A folding pull handle on an equipment module turns on two of these. Each stands on the module's front and holds one end of the handle.

Heights are measured from the post's seat.

- An M3 screw comes up through the seat, on the post's axis, and ends 4.2 mm above it.
- The handle's end is a flat tongue 2.8 mm thick and 6 mm wide. It turns on a 2 mm spring pin at height 9 mm, and ends 3 mm beyond the pin.
- The tongue has one round and one square corner at its end. The post must stop it just past both the folded and the upright position, about 90 degrees apart.
- Pull: 40 N along the post with the handle upright.
- It is handled and in plain view, indoors.
- 40,000 a year.

Everything here lies on or across one axis, so the post is turned from 6 mm free-cutting brass bar, then slotted, cross-drilled and chromed with the thread masked.

The slot is 3 mm wide, which leaves the 2.8 mm tongue 0.1 mm a side. Its floor does the stopping. It lies at 5.8 mm, 3.2 mm below the pin. The tongue's side and end lie 3 mm from the pin, so they pass with 0.2 mm to spare and jam after about 4 degrees more. No separate stop is needed.

The M3 thread runs from the seat right through to the slot. The screw engages 4.2 mm and ends 1.6 mm short of the floor, clear of the tongue.

The weakest section is the two cheeks beside the 2 mm pin hole, about 5.3 mm² together: 40 / 5.3 = 8 MPa. The post is 12 mm long, with a 0.4 mm chamfer at its exposed end.

CAD program (FreeCAD, mm):

```python
"""Handle post."""

import FreeCAD as App
import Part
from FreeCAD import Vector

ROD = 6
POST_L, POST_CHAMFER, PIVOT, SLOT, SLOT_FLOOR, PIN = 12, 0.4, 9, 3, 5.8, 2

slot = Part.makeBox(
    2 * ROD, SLOT, POST_L - SLOT_FLOOR, Vector(-ROD, -SLOT / 2, SLOT_FLOOR)
)
pin = Part.makeCylinder(PIN / 2, 2 * ROD, Vector(0, -ROD, PIVOT), Vector(0, 1, 0))

post = Part.makeCylinder(ROD / 2, POST_L)
top_edges = [e for e in post.Edges if e.CenterOfMass.z > POST_L - 0.01]
post = post.makeChamfer(POST_CHAMFER, top_edges)
post = post.cut(Part.makeCylinder(3 / 2, SLOT_FLOOR))  # M3
post = post.cut(slot)
post = post.cut(pin)

result = post
Part.show(result)
```
